- End plate for a ring of magnets that turns round a fixed tube. It must keep any magnet whose cement fails from moving inwards or endwise, and must not short-circuit the poles.
- One goes at each end of the magnet ring: 300 a year.
- Datum: the face against the magnet ring, z = 0, positive into the ring.
- Magnets: 40, inner faces 45.2 mm from the axis, ends at z = 0.1.
- Fixed tube inside: 88.4 mm across, to be cleared by at least 0.3 mm all round.
- Sleeve outside: 116 mm bore.
- Up to 3 mm of length is free behind z = 0.
- Clamped endwise by about 8 kN.
- At the rear end, two 5 mm pins on 107.5 mm, 180° apart, pass through.
- Air, baked at 250 °C.

A loose magnet would be pulled towards the tube and jam the coupling, so the plate needs a lip under the magnets' inner faces. Between those faces and the tube there is 1.0 mm of radius. I give the lip 0.5 mm, which leaves 0.1 mm to the magnets and 0.4 mm to the tube. It reaches 2 mm in, enough to catch the ends of every block.

The plate behind the lip is 2.5 mm thick and 115.9 mm across.

304 is non-magnetic, so neither plate nor lip bridges the poles. Both are turned from one piece.

Two 5.5 mm holes let the pins through with clearance, because the plate passes torque by friction, not through the pins. The front end has no pins, but the holes do no harm there, so one shape serves both ends.

The model, in OpenSCAD:

```openscad
// Outer keeper.

$fn = 240;

EDGE = 0.5;
WALL_OD = 88.4;
RUNNING_GAP = 0.4;
LIP_T = 0.5;
LIP_L = 2;
KEEPER_T = 2.5;
THIMBLE_BORE = 116;
PINS = 2;
PIN_PCD = 107.5;
PIN_CLEAR_D = 5.5;
KEEPER_BORE = WALL_OD + 2 * RUNNING_GAP;
OUTER_LIP_D = KEEPER_BORE + 2 * LIP_T;
OUTER_RING_D = THIMBLE_BORE - 0.1;  // slides into the sleeve
eps = 0.01;

// Half section of a turned piece, from [diameter, z] corners.
module section(corners) {
    polygon([for (c = corners) [c[0] / 2, c[1]]]);
}

module keeper() {
    difference() {
        rotate_extrude()
            section([
                [KEEPER_BORE + 2 * EDGE, -KEEPER_T],
                [OUTER_RING_D - 2 * EDGE, -KEEPER_T],
                [OUTER_RING_D, -KEEPER_T + EDGE],
                [OUTER_RING_D, 0],
                [OUTER_LIP_D, 0],
                [OUTER_LIP_D, LIP_L],
                [KEEPER_BORE, LIP_L],
                [KEEPER_BORE, -KEEPER_T + EDGE]
            ]);

        for (i = [0 : PINS - 1])
            rotate([0, 0, i * 360 / PINS])
                translate([PIN_PCD / 2, 0, -KEEPER_T - eps])
                    cylinder(d = PIN_CLEAR_D, h = KEEPER_T + 2 * eps);
    }
}

keeper();
```
